A push-together toy robot of 66 g stands on two legs, and this is the left one, needed 100,000 times a year. Measured outward from the robot's middle plane (x), back from its chest (y) and up along the body (z), it lies against the body's side at x 15, where two 3.0 mm pins, 4.4 mm long, stand out at y 13.2, z 52.6 and y 4.2, z 57.8; below, it stands on a base whose top is at z 11.2, with 3.4 mm sockets at x 18.2, y 1.5 and 14.5. A child presses each joint home with about 40 N, a drinks can lying in front comes back to y −7 at z 24 and should find its stop there, and other models in the kit need through holes of 4.8 mm at y 13.7, z 34.2 and 4.0 mm at y −1.4, z 16.6 and y 13.4, z 17.6, and a window from y 14.6 to 17.8 and z 26.2 to 29.6.

The weight is trivial; the child's push and the can's stop shape this part. It is injection moulded in ABS as a shell 6.5 mm deep with 1.3 mm walls, open toward the body so that the ribs and bosses stay hidden inside.

The sockets for the body's pins are 5.4 mm bosses, each tied to the rim by a rib so that the push does not land on the thin outer wall alone. A tab runs up the body's side to z 73.1 and steadies the leg above the pins.

Two pins, 13 mm apart, go 5 mm down into the base and keep the leg from twisting. Four crush ribs on each grip over 1.7 mm. All 40 N on one 3.36 mm core is 40 / 8.9 = 4.5 MPa.

The knee bulges forward to about y −6 at z 24, which leaves the can 1 mm of play. The three round holes for the other models have raised rims inside; the window is cut plain.

The part in FreeCAD (millimetres):

```python
"""Left leg: built as the right leg and mirrored at the end, so that outward is -X in the result."""

import math
import FreeCAD as App
import Part
from FreeCAD import Vector

DRAFT = 0.8
CRUSH = 0.2
FINE_RIB_D, RIB_L = 0.3, 1.7  # what a child pushes together has finer and shorter ribs
LEAD = 0.3  # lead-in on pins and sockets
SHOULDER = (5.5, 77.0)
CHEST_X = 15.0
HIP_PINS = ((13.2, -24.4), (4.2, -19.2))
HIP_PIN_D = 3.0
LEG_X, LEG_WALL, BASE_TOP = 21.5, 1.3, 11.2
LEG_SIDE = ((0, 62, 1.6), (0, 35, 8), (-6.2, 24, 5), (-6.8, 15.5, 4), (-3.5, BASE_TOP, 2), (19, BASE_TOP, 2), (22.4, 25, 6), (17, 62, 1.6))
LEG_TAB = (-0.2, 13.0, 60.0, 73.1)
LEG_HOLES = ((13.7, 34.2, 4.8), (-1.4, 16.6, 4.0), (13.4, 17.6, 4.0))
ANKLE_X, ANKLE_YS, ANKLE_D, ANKLE_L = 18.2, (1.5, 14.5), 3.4, 5.0
X = Vector(1, 0, 0)
Z = Vector(0, 0, 1)


def outline(corners, x, inset=0):
    """A closed wire at x through counter-clockwise (y, z) corners, moved inwards by inset; a third number rounds that corner."""
    points = [Vector(x, c[0], c[1]) for c in corners]
    bends = []
    for i, p in enumerate(points):
        a = (p - points[i - 1]).normalize()
        b = (points[(i + 1) % len(points)] - p).normalize()
        na, nb = X.cross(a), X.cross(b)
        p = p + (na + nb) * (inset / (1 + na.dot(nb)))
        r = corners[i][2]
        if r:
            r -= math.copysign(inset, a.cross(b).x)  # a hollow corner grows
            half = a.getAngle(b) / 2
            t = r * math.tan(half)
            middle = p + (b - a).normalize() * (r / math.cos(half) - r)
            bends.append((p - a * t, middle, p + b * t))
        else:
            bends.append((p, None, p))
    edges = []
    for i, (first, middle, last) in enumerate(bends):
        edges.append(Part.LineSegment(bends[i - 1][2], first).toShape())
        if middle is not None:
            edges.append(Part.Arc(first, middle, last).toShape())
    return Part.Wire(edges)


def rect(u0, u1, v0, v1, r=0):
    return (u0, v0, r), (u1, v0, r), (u1, v1, r), (u0, v1, r)


def prism(corners, start, end, draft=DRAFT, edge=0, inset=0):
    """The outline drawn along X. It narrows by the draft; edge rounds its far end."""
    taper = abs(end - start) * math.tan(math.radians(draft))
    solid = Part.makeLoft([outline(corners, start, inset), outline(corners, end, inset + taper)], True, True)
    if edge:
        rim = [e for e in solid.Edges if abs(e.CenterOfMass.x - end) < 1e-5]
        solid = solid.makeFillet(edge, rim)
    return solid


def disc(base, way, d, draft=DRAFT, lead=0):
    """A round prism from base along way. It narrows by the draft; lead chamfers its far end."""
    length = way.Length
    if draft:
        solid = Part.makeCone(d / 2, d / 2 - length * math.tan(math.radians(draft)), length, base, way)
    else:
        solid = Part.makeCylinder(d / 2, length, base, way)
    if lead:
        rim = [e for e in solid.Edges if e.CenterOfMass.distanceToPoint(base + way) < 1e-5]
        solid = solid.makeChamfer(lead, rim)
    return solid


def pad(body, solid):
    return body.fuse(solid).removeSplitter()


def pocket(body, solid):
    return body.cut(solid).removeSplitter()


def crush_ribs(body, at, d, start, end, rib_d):
    r = (d + CRUSH - rib_d) / 2
    for angle in range(0, 360, 90):
        a = math.radians(angle)
        base = Vector(at[0] + r * math.cos(a), at[1] + r * math.sin(a), start)
        body = pad(body, disc(base, Z * (end - start), rib_d, draft=0, lead=min(0.2, rib_d / 3)))
    return body


def pin(body, at, d, start, end, grip, rib_d=FINE_RIB_D):
    """A push pin for a socket of diameter d: a drafted core, and crush ribs as far as grip."""
    body = pad(body, disc(Vector(at[0], at[1], start), Z * (end - start), d - 0.04, 0.6, lead=LEAD))
    return crush_ribs(body, at, d, start, grip, rib_d)


def socket(body, at, d, start, end, lead=0.2):
    """A parallel hole with a lead-in at its start."""
    base = Vector(start, at[0], at[1])
    body = pocket(body, disc(base, X * (end - start), d, draft=0))
    return pocket(body, disc(base, X * lead, d + 2 * lead, draft=45))


def make_right_leg():
    floor = LEG_X - LEG_WALL
    hips = [(y, z + SHOULDER[1]) for y, z in HIP_PINS]
    leg = prism(LEG_SIDE, CHEST_X, LEG_X, edge=0.5)
    leg = pad(leg, prism(rect(*LEG_TAB, 1.4), CHEST_X, CHEST_X + 3.3, edge=0.5))
    leg = pocket(leg, prism(LEG_SIDE, CHEST_X, floor, inset=LEG_WALL))
    leg = pocket(leg, prism(rect(LEG_TAB[0] + LEG_WALL, LEG_TAB[1] - LEG_WALL, LEG_SIDE[0][1], LEG_TAB[3] - LEG_WALL), CHEST_X, CHEST_X + 2, 0))
    # sockets for the torso's pins, each tied to the rim
    for (y, z), rib, end in zip(hips, (4.0, -3.6), (LEG_X + 1, floor)):
        leg = pad(leg, disc(Vector(floor + 0.1, y, z), X * (CHEST_X - floor - 0.1), HIP_PIN_D + 2.4))
        leg = pad(leg, prism(rect(*sorted((y, y + rib)), z - 1.6, z + 1.6), floor + 0.1, CHEST_X))
        leg = socket(leg, (y, z), HIP_PIN_D, CHEST_X, end)
    # holes that serve the kit's other builds
    for y, z, d in LEG_HOLES:
        leg = pad(leg, disc(Vector(floor + 0.1, y, z), X * -2.6, d + 2, 0))
        leg = pocket(leg, disc(Vector(floor - 3, y, z), X * (LEG_X + 1 - (floor - 3)), d))
    leg = pocket(leg, prism(rect(14.6, 17.8, 26.2, 29.6), floor - 1, LEG_X + 1, 0))
    for y in ANKLE_YS:
        leg = pin(leg, (ANKLE_X, y), ANKLE_D, BASE_TOP + 0.6, BASE_TOP - ANKLE_L, grip=BASE_TOP - RIB_L)
    return leg


piece = make_right_leg()

result = piece.mirror(Vector(0, 0, 0), X)
Part.show(result)
```
